Each wheel of a remote-controlled moving skate needs a hub that joins tread, bearings and drive. The tread is bonded polyurethane, 120 mm inside and 120 mm wide. Two bearings, 85 mm outside and 28 wide, sit 16 to 44 mm and 81 to 109 mm from the inner face, with a spacer between their outer rings; a DIN 472 ring, 85 × 3, holds them. From the inner side a gear's hexagon, 64 mm across flats, reaches 14.5 mm in and turns the wheel with up to 1,640 N m if its partner slips. The wheel carries 37 kN, briefly 74 kN on a bad floor, and takes 22 kN sideways in a turn. 1,200 hubs are made a year.

Nearly everything here is round and concentric, so the core is turned from thick C45 tube. Both bearing seats form one bore, 84.96 mm, ground in a single chucking; they cannot come out of line, and the bearings press in from the open end.

At the closed end, 16 mm of wall does two jobs. It is the shoulder for the first bearing, and it holds the broached hexagon, 64.2 mm across flats. The hexagon's corners reach 74 mm, so the 85 mm bearing still has more than 5 mm of shoulder there.

The ring groove starts at 109 mm and is 88.5 mm in diameter. A side thrust of 22 kN presses on its wall with 22,000/482 = 46 MPa. Beside the groove 15.75 mm of steel remains, and 17.5 mm elsewhere, which keeps the seats round under the tread's load. The outside is knurled to key the tread.

The model, in OpenSCAD:

```openscad
// Wheel core. Its outside is knurled, as a key for the tread. The gear's hexagon drives it.

$fn = 192;
eps = 0.01;

PLATE = 12;
WEB_IN = 118;
WEB_OUT = WEB_IN + PLATE;
WHEEL_WIDTH = 120;
CORE_D = 120;
WHEEL_X = 186;
BEARING_D = 85;
BEARING_WIDTH = 28;
GEAR_BEARING_WIDTH = 35;
CORE_WALL = 16;
SEAT_FIT = 0.04;
SLEEVE_LENGTH = WHEEL_X + CORE_WALL - WEB_OUT - GEAR_BEARING_WIDTH;
OUTER_BEARING = CORE_WALL + BEARING_WIDTH + SLEEVE_LENGTH;
BEARING_END = OUTER_BEARING + BEARING_WIDTH;
WHEEL_CLIP = [88.5, 3];  // DIN 472 groove for a bore of 85: diameter, ring thickness
HEXAGON = 64;
HEXAGON_PLAY = 0.2;

// The half section of a round piece, from [diameter, z] corners.
module half_section(points) {
    polygon([for (p = points) [p[0] / 2, p[1]]]);
}

CLIP_PLAY = 0.15;
CORE_SEAT = BEARING_D - SEAT_FIT;
CORE_BORE = HEXAGON - 1;
SEAT_CHAMFER = 1;
BORE_CHAMFER = 1.5;

module wheel_core_blank() {
    groove_end = BEARING_END + WHEEL_CLIP[1] + CLIP_PLAY;
    rotate_extrude()
        half_section([
            [CORE_BORE + 2 * BORE_CHAMFER, 0],
            [CORE_D, 0],
            [CORE_D, WHEEL_WIDTH],
            [CORE_SEAT + 2 * SEAT_CHAMFER, WHEEL_WIDTH],
            [CORE_SEAT, WHEEL_WIDTH - SEAT_CHAMFER],
            [CORE_SEAT, groove_end],
            [WHEEL_CLIP[0], groove_end],
            [WHEEL_CLIP[0], BEARING_END],
            [CORE_SEAT, BEARING_END],
            [CORE_SEAT, CORE_WALL],
            [CORE_BORE, CORE_WALL],
            [CORE_BORE, BORE_CHAMFER]
        ]);
}

module hexagon(across_flats) {
    circle(r = across_flats / 2 / cos(30), $fn = 6);
}

difference() {
    wheel_core_blank();
    translate([0, 0, -eps])
        linear_extrude(CORE_WALL + 2 * eps)
            hexagon(HEXAGON + HEXAGON_PLAY);
}
```
